The two rear arms of a folding quadcopter are channels open below, mirror images of each other. I want one piece that closes either and gives the craft its rear foot; 200,000 a year.

Datum: the channel's middle line is y 0, the hinge is near x 0, the motor's axis is at x 80, z is up; mm. The arm's underside is at z 0 as far as x 19.4, then slopes to z −3 at x 25.4 and stays there. The channel is 4.4 wide up to x 19 and 6.8 beyond. Under the motor it opens into a round recess, 18.6 across and 1.1 deep, which ends at a ledge round a 17.5 opening. Bosses with drafted holes, 1.15 at the mouth, end at z −0.6, at x 26, 64 and 86.1. They take thread-forming screws 1.4 × 5, with heads 2.7 across and 1.2 high.

The ground is at z −16.2. A hard landing puts 9.3 N on the foot. Leads lie above z 3.2. Expect grit and dry grass.

Because the arms are mirrored, the piece is symmetrical about its middle line and one mould serves both sides. It is an ABS moulding: a 1.1 mm plate that follows the arm's underside, with a disc 18.4 mm across under the motor. It starts at x 10, clear of the hinge.

The foot stands right under the motor's axis. It tapers from 7.2 mm square at the plate to 4.6 mm at the ground and is hollow with 1.3 mm walls, so there is no thick lump to sink. The landing load on the 17 mm² section near its tip is under 0.6 MPa.

The bosses at x 64 and 86.1 lie on both sides of the foot, so its push is shared between them and the recess's ledge instead of prying the plate off one end. At each boss the plate rises into a 3 mm well, which keeps the screw's head above the underside and out of the grit.

The model, in CadQuery:

```python
"""Rear cover. With the short foot; the same for both sides, so its middle line is y = 0."""

import cadquery as cq

WALL = 1.2
SMALL_CLEAR = 1.6
SMALL_WELL = 3.0
REAR_PIVOT = (26.8, 39.9, 16.2)
REAR_ARM = dict(length=80, ramp=(19.4, 25.4), cover=10, screws=(-54, -16, 6.1))
ARM_HALF = 4.5
ARM_WALL = 1.1
ARM_LOW = -3.0
NECK_X, NECK_WALL = (4, 19), 2.3  # thicker walls where the arm is shallow
CUP_BORE_R = 9.25
COVER_WELL_H = 2.4
FOOT_TOP, FOOT_TIP = 7.2, 4.6


def pins(places, d, low, high):
    """Round bosses or cores, d across."""
    return cq.Workplane("XY", origin=(0, 0, low)).pushPoints(places).circle(d / 2).extrude(high - low)


def strip(x0, x1, half):
    """A straight piece of the plan, as high as the whole cover"""
    return cq.Workplane("XY", origin=(x0, 0, ARM_LOW)).box(x1 - x0, 2 * half, 6, centered=(False, True, False))


def cover_screws(arm):
    return [(arm["length"] + x, 0) for x in arm["screws"]]


def cover_profile(arm, low, high):
    """A band that follows the underside of the arm, between two heights over it."""
    (x0, x1), end = arm["ramp"], arm["length"] + 60

    def line(up):
        return [(-60, up), (x0 + 0.4 * up, up), (x1 + 0.4 * up, ARM_LOW + up), (end, ARM_LOW + up)]

    return cq.Workplane("XZ").polyline([*line(low), *line(high)[::-1]]).close().extrude(110, both=True)


def cover_plate(arm):
    """Closes the channel and the cup from below"""
    screws = cover_screws(arm)
    return (
        strip(arm["cover"], arm["length"], ARM_HALF - NECK_WALL - 0.2)
        .union(strip(NECK_X[1] + 0.2, arm["length"], ARM_HALF - ARM_WALL - 0.2))
        .union(pins([(arm["length"], 0)], 2 * (CUP_BORE_R - 0.05), ARM_LOW, 3))
        .intersect(cover_profile(arm, 0, ARM_WALL))
        .union(pins(screws, SMALL_WELL + 1.9, ARM_LOW + 0.5, ARM_LOW + COVER_WELL_H))
        .cut(pins(screws, SMALL_WELL, ARM_LOW - 1, ARM_LOW + COVER_WELL_H - 1))
        .cut(pins(screws, SMALL_CLEAR, ARM_LOW, 1))
    )


def foot(wall, top):
    """The foot's outside, or its core when drawn in by the wall"""
    low = tip + wall
    lower, upper = (
        cq.Sketch().rect(side - 2 * wall, side - 2 * wall).vertices().fillet(1.5 - 0.8 * wall)
        for side in (FOOT_TIP, FOOT_TOP)
    )
    return (
        cq.Workplane("XY", origin=(*at, low))
        .placeSketch(lower, upper.moved(cq.Location(cq.Vector(0, 0, top - low))))
        .loft()
    )


at, tip = (REAR_ARM["length"], 0), -REAR_PIVOT[2]
result = (
    cover_plate(REAR_ARM)
    .union(foot(0, ARM_LOW))
    .cut(foot(WALL, ARM_LOW + ARM_WALL))
)
```
